On top of a folding quadcopter's hull sits a frame that holds the battery, both front arms and the camera gimbal. With the datum on the ground under the centre of the four motors, it seats on the hull 80 mm up, with M3 screws at ±37 sideways and −52.5, 22.5 and 61 aft; the arms, 16 mm high and 18.6 wide, turn on 8 mm posts at ±52.5 and 81 forward, undersides 85.5 up, and fold 123° back from 39° ahead of sideways; the gimbal hangs from a face 101.4 up by M3 screws at ±20, 94 and 112 forward, and is 48 mm wide. Two 3 mm pegs on the hull, 2.5 high at ±27.6 and 85.3 forward, locate the nose. Each open arm locks by a keeper that stands 3 mm above it, 19.8 to 29.5 from its post. A dome covers the nose and takes M3 screws at ±30.4 and 116.5 forward; under it a satellite receiver lies 111 up on two M2 screws, one 11.5 left and 116 forward, the other 11.5 right and 84 forward. A radio bay, whose front stands 77.3 aft, roofs the rear opening to the electronics. The gimbal's plugs are reached through a 32 mm hatch in the floor under the battery, 21.5 right and 22 forward, which a blind rubber grommet shuts. The battery, 73 x 130 x 44 mm and 900 g, lies centred 10 mm aft under a 20 mm strap, each motor lifts 16 N at 193 mm from its post, showers must drain away, and 150 frames are wanted yearly.

This frame is a tray with two forks and a nose, and one ABS print makes all three without a joint between them. It prints on its floor, and each fork's two plates are bored together afterwards.

Up to the radio bay, the tray is 84 mm wide and 134 long, which leaves 2 mm at each end of the pack and room at the sides for the strap. The strap passes through slots in the 2 mm side walls. Each arm puts 3.1 N m into its fork, so the plates are 5.2 mm thick, with 0.3 mm of play over and under the arm.

The nose roof is 5.6 mm thick where the gimbal's screws pass and pocketed to 2 mm between them. The recess below is 48.6 mm wide, 0.3 mm clear of the gimbal on each side.

Water leaves by a scupper in each front corner and a spout on each side at the rear. A kerb 6 mm above the tray floor keeps it out of the opening to the electronics. The 32 mm hatch in the tray floor has no kerb, so its blind grommet must be in place before the drone goes out in the wet.

The part in CadQuery (millimetres):

```python
"""Upper frame."""

import math
import cadquery as cq

MOTOR_XY = 202.5  # the motors stand on a 405 square
ARM_L, SWEEP = 193, 39  # hinge to motor; angle of an open arm from the x axis
PIVOT_X = MOTOR_XY - ARM_L * math.cos(math.radians(SWEEP))
PIVOT_Y = MOTOR_XY - ARM_L * math.sin(math.radians(SWEEP))
FOLD_FRONT = 123
STOREY = 27  # height of the hull, of the frame and of each fork
KEEL = 53
SEAM = KEEL + STOREY
DECK = SEAM + STOREY
HALF_W, WALL, SKIN = 44, 2, 1.6
M3_CLEAR = 3.4
M3_COARSE = 3.6
M2_INSERT = 3
M3_INSERT = 4
INSERT_HOLE_L = 5
M3_SINK = 6.7
M2_BOSS = 6.4
LEAD_IN = 0.3
FORK_R, FORK_PLATE, FORK_BLEND, FORK_END, FORK_CORNER, FORK_MOUTH = 14, 5.2, 8, 30, 1, 0.8
FRONT_SHOULDER, FRONT_POCKET = [(FORK_END, 14.7), (6.7, 24.8)], [(9.5, 12.5), (21, 13.4), (21, 15.5), (8, 21), (5, 16)]  # the pockets open downward
FINGER_S, FINGER_ROOT, FINGER_TIP = 19.3, 8.7, -13
FINGER_T, FINGER_BLEND, FINGER_CORNER = 2.2, 2, 2
LATCH_T = 2
LATCH_HOOK = 1.5
LATCH_FLAT = 1.2
LATCH_PLAY = 0.25
LATCH_RELIEF, LATCH_RELIEF_H = 11.8, 3  # the groove that lengthens it into the stop wall
BARB, BARB_FLAT, BARB_RISE, BARB_PLAY = 0.9, 1, 1.7, 0.25  # the play keeps the thrust off the finger
RAMP_W = 2.6
RAMP_H = 1.3
PIN_D = 8
PIN_FLATS = 10
PIN_HEAD_T = 1.6
PIN_WEB = 2.6  # of the upper plate, clamped between the post's end and the whole cone of the screw's head
WIRE_WINDOW, WIRE_WINDOW_H = (70, 79.5), 13.2  # for the motor's wires
ARM_W = 18.6
ARM_H = 16
ARM_Z = (STOREY - ARM_H) / 2
ROOT_R = 12.7
HULL_FRONT = -77
HULL_REAR = 112
LOBE_Y = -85.3
PEG_X, PEG_D, PEG_H = 27.6, 3, 2.5
FRAME_SCREWS = [(side * 37, y) for y in (-52.5, 22.5, 61) for side in (1, -1)]
NOSE = [(41.7, -104.4), (40.8, -113.3), (38, -116), (22.7, -131.3), (0, -131.3)]
JAW = [(-132, 101.4), (-128.7, 101.4), (-116, 88), (-105.3, SEAM)]  # underside of the nose: y, z
NOSE_CORNER, NOSE_POCKET, NOSE_FLOOR, ROOF_POCKET = 3, ((26.3, 36.6), (-110, -80)), 86, ((-15, 15), (-126, -89))
NOSE_WELL = (-104, -89)  # where those pockets go on down to the floor
TRAY_HALF = HALF_W - WALL
TRAY_FRONT = -57
TRAY_KNEE = 40
FRAME_END, KERB_FRONT, KERB_HALF, KERB_T, KERB_TOP, SKIRT = HULL_REAR - 2, 79.4, 39.6, 1.2, 88, 84
SCUPPER_Y, SCUPPER_H, SPOUT_Y, SPOUT_DROP = (TRAY_FRONT, -51), 2.4, (102, 107), 1
HATCH_AT = (-21.5, -22)
HATCH_D = 32
RECESS_HALF, ROOF = 24.3, 101.4
DOME_SCREWS = [(side * 30.4, -116.5) for side in (1, -1)]
DOME_HALF = 40.9
TILT_Y = -112
CHEEK_X = (19.3, 24)
FOOT_X = 16
FOOT_SCREWS = (0, 18)
STRAP_Y = 12.7
STRAP_W = 20
STRAP_SLOT = (94, 96.8)
GNSS_Z = 111
GNSS_SCREWS = [(11.5, -116), (-11.5, -84)]


def block(x, y, z, corner=0):
    """A box between the given limits, with its upright edges rounded."""
    body = cq.Workplane("XY", origin=(sum(x) / 2, sum(y) / 2, min(z))).box(
        abs(x[1] - x[0]), abs(y[1] - y[0]), abs(z[1] - z[0]), centered=(True, True, False)
    )
    return body.edges("|Z").fillet(corner) if corner else body


def rounds(points, d, span):
    """Bosses or holes at points of a plane, between two heights above it."""
    return cq.Workplane("XY").workplane(offset=min(span)).pushPoints(points).circle(d / 2).extrude(abs(span[1] - span[0]))


def prism(points, span, plane="XY"):
    """A polygon on a plane, drawn out between two heights above it."""
    return cq.Workplane(plane).workplane(offset=min(span)).polyline(points).close().extrude(abs(span[1] - span[0]))


def turned(points, at=(0, 0, 0)):
    """A profile of radii and heights, revolved about z."""
    return cq.Workplane("XZ").polyline(points).close().revolve(360, (0, 0), (0, 1)).translate(at)


def countersinks(points, z, head, clear, depth, way=-1):
    """Countersunk holes that enter at height z and run down (-1) or up (1)."""
    hole = turned([(0, 0), (head / 2, 0), (clear / 2, way * (head - clear) / 2), (clear / 2, way * depth), (0, way * depth)]).val()
    return cq.Workplane("XY").newObject([hole.translate(cq.Vector(x, y, z)) for x, y in points])


def seats(points, z, d, depth=INSERT_HOLE_L, way=-1):
    """Holes with a lead-in, for inserts and pins."""
    return countersinks(points, z, d + 2 * LEAD_IN, d, depth, way)


def about(size, middle=0):
    return middle - size / 2, middle + size / 2


def both_sides(half):
    return half + [(-x, y) for x, y in reversed(half) if x]


HINGE = cq.Plane(
    origin=(PIVOT_X, PIVOT_Y, 0),
    xDir=(math.cos(math.radians(SWEEP)), math.sin(math.radians(SWEEP)), 0),
    normal=(0, 0, 1),
)
HINGE_ACROSS = cq.Plane(origin=(PIVOT_X, PIVOT_Y, 0), xDir=HINGE.yDir, normal=HINGE.xDir)
PIVOT = [(PIVOT_X, PIVOT_Y)]


def lengthwise(shape):
    """Hull and frame have their own x toward the tail, along the printer's bed."""
    return shape.rotate((0, 0, 0), (0, 0, 1), -90)


def fork_block(shoulder):
    """The left fork before its gap is cut: knuckle, stop wall and fingers. It is drawn at the rear, and fork_pair mirrors it to the front."""
    kerf = FINGER_S - FORK_R
    blend = HALF_W + FORK_BLEND, PIVOT_Y - FORK_R - FORK_BLEND
    plan = (
        cq.Sketch()
        .polygon([(0, 0), (FINGER_S, 0), (FINGER_S, FINGER_TIP), (FORK_END, FINGER_TIP), *shoulder, (-5, 11), (0, 0)])
        .vertices("not <Y")
        .fillet(FORK_CORNER)
        .reset()
        .vertices("<Y")
        .fillet(FINGER_CORNER)
        .reset()
    )
    top = FINGER_ROOT - kerf / 2
    slit = (
        cq.Workplane(HINGE)
        .center(FORK_R + kerf / 2, (top + FINGER_TIP) / 2)
        .slot2D(top - FINGER_TIP + kerf, kerf, 90)
        .extrude(STOREY)
    )
    return (
        cq.Workplane(HINGE)
        .placeSketch(plan)
        .extrude(STOREY)
        .cut(slit)
        .union(block((HALF_W - 1, blend[0]), (blend[1], PIVOT_Y), (0, STOREY)))
        .cut(rounds([blend], 2 * FORK_BLEND, (0, STOREY)))
        .union(rounds(PIVOT, 2 * FORK_R + 0.1, (0, STOREY)))
    )


def fork_gap(fold, pocket):
    """The room that the arm sweeps between its two stops, with the lead-in, the latch and the detent, the pin's seats, the wire window and the shoulder's pocket."""
    gap, side, reach = (FORK_PLATE, STOREY - FORK_PLATE), ARM_W / 2, FORK_END + 2
    c, s = math.cos(math.radians(-fold)), math.sin(math.radians(-fold))
    folded = [(x * c + side * s, x * s - side * c) for x in (reach, 0)]
    sweep = [(0, side), (reach, side), (reach, -reach), *folded]

    def flank(z):  # the barb faces the arm's bevel
        return RAMP_W - side - (z + BARB_PLAY - ARM_Z) * RAMP_W / RAMP_H

    crest, heel = ARM_Z + BARB, FORK_PLATE - 0.2
    barb = [(flank(heel) + 1, 0), (flank(heel), heel), (flank(crest), crest), (flank(crest) - BARB_FLAT, crest), (FINGER_TIP, crest - BARB_RISE), (FINGER_TIP, 0)]
    face, under = -side - LATCH_PLAY, STOREY - LATCH_T
    hook = [(face, STOREY), (face, under - LATCH_HOOK), (face - LATCH_FLAT, under - LATCH_HOOK), (FINGER_TIP, under), (FINGER_TIP, STOREY)]

    mouth = turned(
        [(FORK_R - 1.5, gap[0]), (FORK_R + 0.5, gap[0] - FORK_MOUTH), (FORK_R + 0.5, gap[1] + FORK_MOUTH), (FORK_R - 1.5, gap[1])],
        (PIVOT_X, PIVOT_Y, 0),
    ).intersect(prism([(0, 0), (reach, 0), (reach, -reach), folded[0]], (0, STOREY), HINGE))

    start = (FORK_R + FINGER_S) / 2
    opening = (
        cq.Sketch()
        .polygon([(FINGER_TIP - 1, FINGER_T), (side, FINGER_T), (side, under), (FINGER_TIP - 1, under), (FINGER_TIP - 1, FINGER_T)])
        .vertices(">X and <Y")
        .fillet(FINGER_BLEND)
        .reset()
    )
    between = cq.Workplane(HINGE_ACROSS).workplane(offset=start).placeSketch(opening).extrude(reach - start)
    relief = (
        cq.Workplane(HINGE_ACROSS)
        .workplane(offset=start)
        .center(0, under - LATCH_RELIEF_H / 2)
        .slot2D(2 * LATCH_RELIEF, LATCH_RELIEF_H)
        .extrude(reach - start)
    )
    room = (
        prism(sweep, gap, HINGE)
        .union(rounds(PIVOT, 2 * ROOT_R + 0.6, gap))
        .union(mouth)
        .union(between.union(relief))
    )
    for profile in (barb, hook):
        room = room.cut(prism(profile, (FINGER_S, FORK_END), HINGE_ACROSS))

    # keeps the post from turning
    flats = cq.Workplane(HINGE).polygon(6, (PIN_FLATS + 0.4) / math.cos(math.radians(30))).extrude(PIN_HEAD_T)
    return (
        room.union(block((HALF_W - 9, HALF_W - 0.2), WIRE_WINDOW, about(WIRE_WINDOW_H, STOREY / 2)))
        .union(prism(pocket, (0, STOREY - FINGER_T), HINGE).edges("|Z").fillet(FORK_CORNER))
        .union(rounds(PIVOT, PIN_D, (0, STOREY - PIN_WEB)))
        .union(rounds(PIVOT, M3_CLEAR, (0, STOREY)))
        .union(turned([(0, 0), (M3_SINK / 2, 0), (0, -M3_SINK / 2)], (PIVOT_X, PIVOT_Y, STOREY)))
        .union(flats)
    )


def fork_pair(shape, z):
    left = shape.mirror("XZ").translate((0, 0, z))
    return left.union(left.mirror("YZ"))


def gimbal_screws():
    return [(side * (FOOT_X + CHEEK_X[1]) / 2, TILT_Y + y) for side in (1, -1) for y in FOOT_SCREWS]


outline = both_sides([(HALF_W, FRAME_END), (HALF_W, -PIVOT_Y - 18), *NOSE[:-1]])
plan = (
    cq.Sketch()
    .polygon([*outline, outline[0]])
    .vertices(cq.selectors.BoxSelector((-HALF_W, NOSE[-1][1] - 1, -1), (HALF_W, NOSE[0][1] - 1, 1)))
    .fillet(NOSE_CORNER)
    .reset()
)
frame = (
    cq.Workplane("XY", origin=(0, 0, SEAM))
    .placeSketch(plan)
    .extrude(STOREY)
    .union(fork_pair(fork_block(FRONT_SHOULDER), SEAM))
    .cut(prism([(TRAY_KNEE, DECK), (FRAME_END, SEAM + 0.8), (FRAME_END, DECK)], about(2 * HALF_W), "YZ"))
    .cut(prism([*JAW, (JAW[0][0], SEAM)], about(2 * HALF_W - 3.4), "YZ"))
)
# battery tray, open at the tail
frame = frame.cut(block(about(2 * TRAY_HALF), (TRAY_FRONT, HULL_REAR), (SEAM + WALL, DECK)))
# kerb round the opening under the radio bay, a dam at the end of each gutter, spouts and scuppers
frame = (
    frame.union(block(about(2 * KERB_HALF), (KERB_FRONT, SPOUT_Y[1]), (SEAM, KERB_TOP)))
    .union(block(about(2 * (TRAY_HALF - 1)), (SPOUT_Y[1], FRAME_END), (SEAM, SKIRT - 0.4)))
    .cut(block(about(2 * (KERB_HALF - KERB_T)), (KERB_FRONT + KERB_T, HULL_REAR), (SEAM, DECK)))
)
for side in (1, -1):
    frame = frame.cut(block((side * KERB_HALF, side * HALF_W), SPOUT_Y, (SEAM + WALL - SPOUT_DROP, DECK)))
frame = (
    frame.cut(block(about(2 * HALF_W), SCUPPER_Y, (SEAM + WALL, SEAM + WALL + SCUPPER_H)))
    .cut(block(about(2 * HALF_W), about(STRAP_W + 1, STRAP_Y), STRAP_SLOT))
    .cut(rounds([HATCH_AT], HATCH_D, (SEAM, DECK)))
    .cut(countersinks(FRAME_SCREWS, SEAM + WALL, M3_SINK, M3_COARSE, WALL))
)
# gimbal recess, pockets beside it, and the wire bay behind it
frame = frame.cut(block(about(2 * RECESS_HALF), (JAW[0][0], HULL_FRONT - WALL), (SEAM, ROOF))).cut(
    block(about(2 * TRAY_HALF - 9), (HULL_FRONT, TRAY_FRONT - WALL), (SEAM, DECK), 2)
)
for side in (1, -1):
    pocket_x = [side * x for x in NOSE_POCKET[0]]
    frame = frame.cut(block(pocket_x, NOSE_POCKET[1], (NOSE_FLOOR, DECK), 2))
    frame = frame.cut(block(pocket_x, NOSE_WELL, (SEAM + WALL, DECK), 2))
frame = (
    frame.cut(block(*ROOF_POCKET, (ROOF + WALL, DECK), 2))
    .cut(fork_pair(fork_gap(FOLD_FRONT, FRONT_POCKET), SEAM))
    .cut(seats([(side * PEG_X, LOBE_Y) for side in (1, -1)], SEAM, PEG_D + 0.7, PEG_H + 0.6, 1))
)
# ribs that locate the dome, posts for the receiver, holes for the gimbal
for side in (1, -1):
    frame = frame.union(
        block((side * (DOME_HALF - SKIN - 2.2), side * (DOME_HALF - SKIN - 0.2)), (-100, -84), (DECK, DECK + 2))
    )
frame = (
    frame.union(rounds(GNSS_SCREWS, M2_BOSS, (ROOF + WALL, GNSS_Z)))
    .cut(seats(GNSS_SCREWS, GNSS_Z, M2_INSERT, INSERT_HOLE_L + 0.4))
    .cut(seats(DOME_SCREWS, DECK, M3_INSERT))
    .cut(rounds(gimbal_screws(), M3_CLEAR, (ROOF, DECK)))
)

result = lengthwise(frame)
```
